To prove that a coolant manifold is in place, a pneumatic actuator swings this lever through 60° until it meets the manifold's nipple, which may stand 60 to 120 mm from the shaft. The shaft ends in a 26 mm shoulder with a 12 mm square, 5.5 mm high, and an M6 thread for a screw with a 22 mm washer; it turns with up to 5 N m. There are 43 mm of depth between the moving parts in front and the plate behind, oil mist all round, and a need for 40 a year.

A flat lever is enough, since all the load lies in its plane. I cut it from 6 mm mild steel by laser, the square hole included, so there is no keyway or hub to make.

The thickness comes from the shaft: the square is 5.5 mm high, so 6 mm of lever stands 0.5 mm proud and the washer clamps the lever and not the shaft's end. The hole is 12.2 mm, which slides on by hand, and it stays bare of paint so that the fit isn't lost.

The arm reaches 132 mm from the axis, 12 mm past the farthest nipple, and is 19 mm wide. If the tip is stopped at full torque, the arm sees 5,000 / (6 × 19² / 6) = 14 MPa, so it won't bend out of adjustment. A 38 mm round eye covers the shoulder and leaves about 10 mm of steel outside the square's corners.

CAD program (build123d, mm):

```python
"""Feeler lever."""

from functools import cache
from build123d import *

FEELER_T = 6
FEELER_L = 132
FEELER_W = 19
FEELER_EYE = 38
FEELER_SQUARE = 12


class Outline(BaseSketchObject):
    """A polygon of (x, y) corners; a third number rounds that corner."""

    def __init__(self, *corners, mode=Mode.ADD):
        face = Face(Wire.make_polygon([c[:2] for c in corners]))
        for x, y, *radius in corners:
            if radius:
                face = face.fillet_2d(radius[0], [face.vertices().sort_by_distance((x, y, 0))[0]])
        super().__init__(face if face.normal_at().Z > 0 else -face, mode=mode)


@cache
def make_feeler_lever():
    with BuildPart() as lever:
        with BuildSketch():
            Circle(FEELER_EYE / 2)
            Outline((-FEELER_W / 2, 0), (-FEELER_W / 2, -FEELER_L, 1), (FEELER_W / 2, -FEELER_L, 1), (FEELER_W / 2, 0))
            RectangleRounded(FEELER_SQUARE + 0.2, FEELER_SQUARE + 0.2, 1, mode=Mode.SUBTRACT)
        extrude(amount=-FEELER_T)
    return lever.part


result = make_feeler_lever()
```
